The top run of a robot's rubber track rides on a roller, and this part carries that roller out from a 10 mm thick slide that has a single countersunk hole for an M8 screw. Measured from the slide's face, the roller's two 6002 bearings (15 mm bore, 9 mm wide) lie from 24 to 33 mm and from 87 to 96 mm, and a washer with an M6 screw holds them on at the outer end. The track presses square to the axis with up to 1,000 N, 62 mm from the face, when the robot reverses at full torque; the part itself doesn't turn, stands in mud and water, and is needed 80 times a year.

This is a cantilever held by one screw, so its foot matters as much as its journal. The load makes 1,000 × 62 = 62 N m at the slide. A 25 mm foot tips about its edge, so the M8 screw sees about 5 kN. With a foot as thin as the 15 mm journal it would see over 8 kN.

From the foot the axle tapers to 20 mm, where a shoulder at 24 mm locates the first bearing. There the 15 mm journal carries 1,000 × 38 = 38 N m, or 38,000 / 331 = 115 MPa. That is well within 42CrMo4, even with the notch of the shoulder.

It is turned from bright bar against a centre, 96 mm long, and zinc plated. The ends are tapped M8 and M6, both 16 mm deep, so neither hole reaches the loaded shoulder.

The part in build123d (millimetres):

```python
"""Roller axle."""

from build123d import *

COARSE = {3: 0.5, 4: 0.7, 5: 0.8, 6: 1, 8: 1.25, 10: 1.5}
BEARINGS = {"708": (8, 22, 7), "6001": (12, 28, 8), "6002": (15, 32, 9), "6205": (25, 52, 15), "6804": (20, 32, 7), "7902": (15, 28, 7), "6812": (60, 78, 10)}
HULL_Y = 165
TRACK_Y = 245
WHEEL_OUT = 38
INNER_T = 8
INNER_Y = HULL_Y + INNER_T
SLIDE = (124, 26, 10)
STUD_FOOT = 25
UP, DOWN = (0, 0, 1), (0, 0, -1)


def half_section(*corners):
    """Half the section of a round piece about Z, from corners (diameter, z) or (diameter, z, chamfer)."""
    spots, points = [Vector(c[0] / 2, c[1]) for c in corners], []
    for k, (spot, given) in enumerate(zip(spots, corners)):
        beside = (spots[k - 1], spots[(k + 1) % len(spots)])
        points += [spot + (other - spot).normalized() * given[2] for other in beside] if len(given) > 2 else [spot]
    return outline([(p.X, p.Y) for p in points], Plane.XZ)


def outline(points, plane=Plane.XY):
    """A polygon; a corner (x, y, radius) is rounded."""
    flat = [p[:2] for p in points]
    clockwise = sum(a[0] * b[1] - a[1] * b[0] for a, b in zip(flat, flat[1:] + flat[:1])) < 0
    with BuildSketch(plane) as sketch:
        Polygon(*(flat[::-1] if clockwise else flat), align=None)
        for x, y, radius in (p for p in points if len(p) > 2):
            fillet(sketch.vertices().sort_by_distance((x, y, 0))[0], radius)
    return sketch.sketch


def tapped(at, along, d, length, pitch=None):
    pitch = pitch or COARSE[d]
    return {"at": at, "along": along, "d": round(d - pitch + 0.01, 1), "depth": length + 2.5 * pitch, "tap": d, "tap_depth": length, "pitch": pitch}


def end_taps(length, first, second, deep=16, start=0):
    return [tapped((0, 0, start), UP, first, deep), tapped((0, 0, start + length), DOWN, second, deep)]


def drill(holes):
    """Cuts the holes in the piece that is being built."""
    for hole in holes:
        d, start, depth = hole["d"], -0.02, hole["depth"]
        entry = [(d, start)]
        if "ream" in hole:
            entry = [(hole["ream"], start), (hole["ream"], depth - 0.5), (d, depth - 0.5)]
        if "tap" in hole:
            entry = [(hole["tap"], start), (hole["tap"], hole["tap_depth"]), (d, hole["tap_depth"])]
        if "countersink" in hole:
            entry = [(hole["countersink"] - 2 * start, start), (d, (hole["countersink"] - d) / 2)]
        plane = Plane(hole["at"], z_dir=hole["along"])
        section = half_section((0, start), *entry, (d, depth), (0, depth + 0.3 * d))
        revolve(section.moved(plane.location), Axis(hole["at"], hole["along"]), mode=Mode.SUBTRACT)


ROLLER_FOOT_Y, ROLLER_END = INNER_Y + SLIDE[2], WHEEL_OUT - 4
ROLLER_AXLE_L = TRACK_Y + ROLLER_END - ROLLER_FOOT_Y
ROLLER_AXLE_HOLES = end_taps(ROLLER_AXLE_L, 8, 6)

shoulder, journal = TRACK_Y - WHEEL_OUT - ROLLER_FOOT_Y, BEARINGS["6002"][0]
with BuildPart() as axle:
    revolve(half_section((0, 0), (STUD_FOOT, 0, 0.5), (STUD_FOOT, shoulder / 2), (20, shoulder), (journal, shoulder), (journal, ROLLER_AXLE_L, 0.5), (0, ROLLER_AXLE_L)), Axis.Z)
    drill(ROLLER_AXLE_HOLES)

result = axle.part
```
